Anyone must be able to disconnect a home battery module by hand, without tools. The rotary switch sits in the module's end wall; this part turns it. Sizes in mm, out from the wall.
- Shaft: 6 across, ends 24 out. Two flats, 4.5 apart, run from 11 out to its end, which has an M3 thread.
- Round the shaft: a threaded bush, 16 across, up to 9 out, and its nut, 21 across flats, up to 4 out.
- Turn: 90°, from OFF (pointing forward) to ON (pointing up). The position must be plain to see. The switch has its own stops; it needs about 1 N m, an estimate to be tested.
- An end cover, face 45 out, has a round opening of 76 about the shaft and is pulled off over this part.
- A cable junction begins 25 behind the shaft's axis.
- Garage or outdoors, hosed.
- 40,000 a year.

A hand should find the grip and read it at once. On a round hub of 38 mm stands a bar, at its foot 45 mm long, 14 mm wide at its tail and 6 mm at its point, so it shows where it points. At 1 N m the fingers push with about 1,000 / 45 = 22 N at each end.

The bar sweeps a radius of 23 mm, which clears the junction by 2 mm and leaves about 15 mm for fingers inside the cover's opening. It ends 36 mm out, behind the cover's face.

It is injection moulded in glass-filled nylon, stiff enough to drive two small flats. Hub and bar are cored from below to walls of about 2.4 mm; the hollow also takes the switch's nut.

A boss inside grips the shaft over 12 mm. Its bore narrows by 0.6° a side, so draft for the mould also takes up play at the shaft's end. An M3 screw, sunk in the bar, clamps a 3 mm floor onto the shaft.

CAD program (CadQuery, mm):

```python
"""Knob. A hollow hub with a pointed grip; the point lies toward -x. z = 0 is the end wall."""

import math

import cadquery as cq

CLEAR = {3: 3.4, 4: 4.5, 5: 5.5, 6: 6.6, 8: 8.4}
KNOB_D, KNOB_FOOT, KNOB_HUB, KNOB_OUT, KNOB_WALL = 38, 2, 18.5, 36, 2.4
GRIP_L, GRIP_W, GRIP_NOSE = 45, 14, 6
KNOB_BOSS, KNOB_BOSS_FOOT, KNOB_FLOOR, KNOB_BORE = 10, 12, 3, 6  # inside the knob
SHAFT_D = 6
SHAFT_FLATS = 4.5
SHAFT_OUT = 24
ROOT_R = 0.6


def cone(r1, r2, z1, z2):
    """A cone about the z axis, from z1 up to z2."""
    return cq.Workplane(obj=cq.Solid.makeCone(r1, r2, z2 - z1, cq.Vector(0, 0, z1)))


half, seat = GRIP_L / 2, SHAFT_OUT + KNOB_FLOOR
roof, ceiling = KNOB_HUB - KNOB_WALL, KNOB_OUT - KNOB_WALL - 0.6
nose, nose_w, tail, flank = 1.5 * KNOB_WALL - half, GRIP_NOSE / 4, half - KNOB_WALL, GRIP_W / 2 - KNOB_WALL

hollow = (
    cone(KNOB_D / 2 - KNOB_WALL, KNOB_D / 2 - KNOB_WALL - 0.4, KNOB_FOOT, roof)
    .faces(">Z")
    .edges()
    .fillet(KNOB_WALL / 2)
)

# the grip is cored from below
slot = (
    cq.Workplane("XY", origin=(0, 0, KNOB_FOOT))
    .polyline([(nose, -nose_w), (-KNOB_BORE / 2, -flank), (tail, -flank), (tail, flank), (-KNOB_BORE / 2, flank), (nose, nose_w)])
    .close()
    .extrude(ceiling - KNOB_FOOT, taper=1.5)
    .edges("not <Z")
    .fillet(ROOT_R)
)

grip = (
    cq.Sketch()
    .polygon([
        (-half, -GRIP_NOSE / 2),
        (-KNOB_BORE / 2, -GRIP_W / 2),
        (half, -GRIP_W / 2),
        (half, GRIP_W / 2),
        (-KNOB_BORE / 2, GRIP_W / 2),
        (-half, GRIP_NOSE / 2),
        (-half, -GRIP_NOSE / 2),
    ])
    .vertices("<X or >X")
    .fillet(2.5)
)
hub = cone(KNOB_D / 2, KNOB_D / 2 - 0.4, KNOB_FOOT, KNOB_HUB).faces(">Z").edges().fillet(2)

# the edges at which the grip and the hub meet in a notch are rounded
knob = (
    cq.Workplane("XY", origin=(0, 0, KNOB_FOOT))
    .placeSketch(grip)
    .extrude(KNOB_OUT - KNOB_FOOT, taper=1.5)
    .union(hub)
    .edges(cq.selectors.BoxSelector((-half, -GRIP_W / 2, KNOB_FOOT + 0.1), (half, GRIP_W / 2, KNOB_HUB + 0.1)))
    .fillet(ROOT_R)
    .cut(hollow)
    .cut(slot)
    .union(cone(KNOB_BOSS / 2, KNOB_BOSS / 2 + 0.3, KNOB_BOSS_FOOT, ceiling))
)

# two flats drive the shaft; the draft closes on its end
shaft = cq.Sketch().circle(SHAFT_D / 2 + 0.14).rect(2 * SHAFT_D, SHAFT_FLATS + 0.28, mode="i").clean()
knob = (
    knob.cut(
        cq.Workplane("XY", origin=(0, 0, KNOB_BOSS_FOOT))
        .placeSketch(shaft)
        .extrude(SHAFT_OUT - KNOB_BOSS_FOOT, taper=0.6)
    )
    .cut(cq.Workplane("XY").circle(CLEAR[3] / 2).extrude(KNOB_OUT))
    .cut(cone(KNOB_BORE / 2, KNOB_BORE / 2 + 0.15, seat, KNOB_OUT))
)

# shallow recesses in the tail and the point
tail_recess = (
    cq.Workplane("XY", origin=(12, 0, KNOB_OUT - 1))
    .box(14, 3.5, 1, centered=(True, True, False))
    .edges("|Z")
    .fillet(1)
)
tip = 5 / 2 - 14 / math.tan(math.radians(84))
point_recess = (
    cq.Workplane("XY", origin=(-12, 0, KNOB_OUT - 1))
    .polyline([(-7, -tip), (7, -5 / 2), (7, 5 / 2), (-7, tip)])
    .close()
    .extrude(1)
)

result = knob.cut(tail_recess).cut(point_recess)
```
